A pressed steel lid closes a terminal box on a pump motor, and the joint must keep out splashes and coolant mist each time it is shut again. Both halves have a flat rim of 79 x 65 mm round a 70 x 56 mm opening, whose edge is rounded by 2.4 mm, with two ears of 6.5 mm radius centred 43 mm along and 21 mm across from the middle, at opposite corners: upper right and lower left, seen from outside the lid with the long sides level. At each ear a collar on the lid, 6.9 mm across, surrounds the M4 screw and stops the rims 1 mm apart; thin sheet rims cannot take a heavy clamping load, and 4,000 gaskets are needed a year.

Two screws on a thin rim give little pressure midway between them, so the gasket has to be much softer than solid rubber. Closed-cell nitrile sponge closes easily, follows an uneven pressing and does not soak up coolant.

It is 1.5 mm thick, and the collars stop it at 1 mm, a squeeze of 33%. That is enough to allow for waviness in both rims.

The outline follows the rim and its ears. The opening is 71 x 57 mm, which leaves a web 4 mm wide, at least 2 mm of it on the flat. The 7 mm holes fit over the collars and leave 3 mm of sponge outside them. Coolant can still creep down past the screws, and the 4 mm of sponge between each hole and the opening keeps it out of the box.

It is cut on a steel-rule die from self-adhesive sheet and stays on the lid when the box is opened. The adhesive must be on the upper face as drawn, z = 1.5 mm; on the other face it would put the ears at the wrong corners.

The part in CadQuery (millimetres):

```python
"""Lid gasket."""

import cadquery as cq

BOX_L = 72
BOX_W = 58
BOX_R = 6
BOX_RIM = 3.5
EARS = [(43, 21), (-43, -21)]
EAR_R = 6.5
FOAM_T = 1.5
SPACER_D = 7


def rounded_plate(length, width, radius):
    return (
        cq.Workplane("XY")
        .box(length, width, FOAM_T, centered=(True, True, False))
        .edges("|Z")
        .fillet(radius)
    )


gasket = rounded_plate(BOX_L + 2 * BOX_RIM, BOX_W + 2 * BOX_RIM, BOX_R + BOX_RIM)
for x, y in EARS:
    ear = (
        cq.Workplane("XY")
        .center(0.7 * x, y)
        .slot2D(0.6 * abs(x) + 2 * EAR_R, 2 * EAR_R)
        .extrude(FOAM_T)
    )
    gasket = gasket.union(ear)

spacer_holes = cq.Workplane("XY").pushPoints(EARS).circle(SPACER_D / 2).extrude(FOAM_T)

result = gasket.cut(rounded_plate(BOX_L - 1, BOX_W - 1, BOX_R)).cut(spacer_holes)
```
